- Carries one motor of a quadcopter out from the body. Datum: the motor's axis on the arm's top face; x outward.
- Motor on top: 27 mm base, four M3 screws from below on a 16 mm circle at 45° to x. Leave 7 mm open under the shaft. Its cooling windows lie 9.2 mm from the axis, at 0°, 90°, 180° and 270°.
- Motor leads leave along the top toward the body.
- Body: two plates 8 mm apart grip the arm from x -62 inward, with M3 bolts at x -66.5 and -87.5. Their fingers are 8 mm wide. Nothing may pass x -92.
- Loads: 14.5 N of thrust, 0.19 N m of torque, and a landing blow of 300 N upward at the motor's axis, without a lasting bend.
- Dust, dew and crashes; light weight matters.
- 1,200 a year, and spares on top.

The landing blow decides the section. An 8 x 8 mm bar fills the gap between the plates. It is weakest at the outer bolt hole, where about 49 mm³ of section modulus remains: 300 N x 66.5 mm / 49 mm³ = 407 MPa. Aluminium 7075-T6 yields at about 500.

The outline is laser-cut from 8 mm plate. A 5.5 mm bore, 55 mm deep from the root, follows the neutral axis. It removes 37 % of the plain section but only 13 % of its modulus.

Under the motor, bending is small, so the pad is milled from below to 3 mm, with a 2 mm radius at the step. The pad is 27 mm wide, like the motor's base. Three 5.5 mm holes under the cooling windows save more weight. The fourth place, toward the body, stays solid because the load passes there.

The part in CadQuery (millimetres):

```python
"""Arm. Origin: the motor's axis on the arm's top face; +x points outward."""

from math import cos, radians, sin
import cadquery as cq

DIAGONAL = 245
MOTOR_R = DIAGONAL / 2
ARM_W, ARM_T = 8, 8
ARM_ROOT = 30.5  # from the middle
ARM_BOLTS = (35, 56)  # from the middle
ARM_BORE, ARM_BORE_L = 5.5, 55  # lightens the arm from its root, along its neutral axis
PAD_T = 3
PAD_STEP, PAD_STEP_R = -15, 2  # the pad is thinned from below, outward of this line
PAD_CORNERS = [(13.5, 13.5, 5), (-3.5, 13.5, 16), (-21, ARM_W / 2, 10)]  # along the arm from the motor's axis, across, radius
MOTOR_PCD = 16  # 2207 motor: four M3 on a 16 mm cross
MOTOR_RELIEF = 7  # under the shaft's end screw
VENT_R, PAD_HOLE = 9.2, 5.5  # the motor's air windows, and the lightening holes under the outer three
M3_CLEAR = 3.2
MOTOR_HOLES = [(MOTOR_PCD / 2 * cos(radians(a)), MOTOR_PCD / 2 * sin(radians(a))) for a in range(45, 360, 90)]
PAD_HOLES = [(VENT_R, 0), (0, VENT_R), (0, -VENT_R)]


def across_x(half):
    """Corners of the +y half, and their twins."""
    return half + [(x, -y, r) for x, y, r in reversed(half)]


corners = across_x(PAD_CORNERS + [(ARM_ROOT - MOTOR_R, ARM_W / 2, 0.5)])
arm = cq.Workplane("XY").polyline([corner[:2] for corner in corners]).close().extrude(-ARM_T)
for x, y, radius in corners:
    arm = arm.edges(cq.selectors.NearestToPointSelector((x, y, -ARM_T / 2))).fillet(radius)

pad_step = (
    cq.Workplane("XZ")
    .polyline([(PAD_STEP, -ARM_T - 1), (20, -ARM_T - 1), (20, -PAD_T), (PAD_STEP, -PAD_T)])
    .close()
    .extrude(20, both=True)
    .edges("<X and >Z")
    .fillet(PAD_STEP_R)
)
arm = arm.cut(pad_step)

arm = (
    arm.faces(">Z")
    .workplane(origin=(0, 0, 0))
    .pushPoints(MOTOR_HOLES + [(r - MOTOR_R, 0) for r in ARM_BOLTS])
    .hole(M3_CLEAR)
    .pushPoints([(0, 0)])
    .hole(MOTOR_RELIEF)
    .pushPoints(PAD_HOLES)
    .hole(PAD_HOLE)
)

bore = (
    cq.Workplane("YZ", origin=(ARM_ROOT - MOTOR_R, 0, -ARM_T / 2))
    .circle(ARM_BORE / 2)
    .extrude(ARM_BORE_L)
)
result = arm.cut(bore)
```
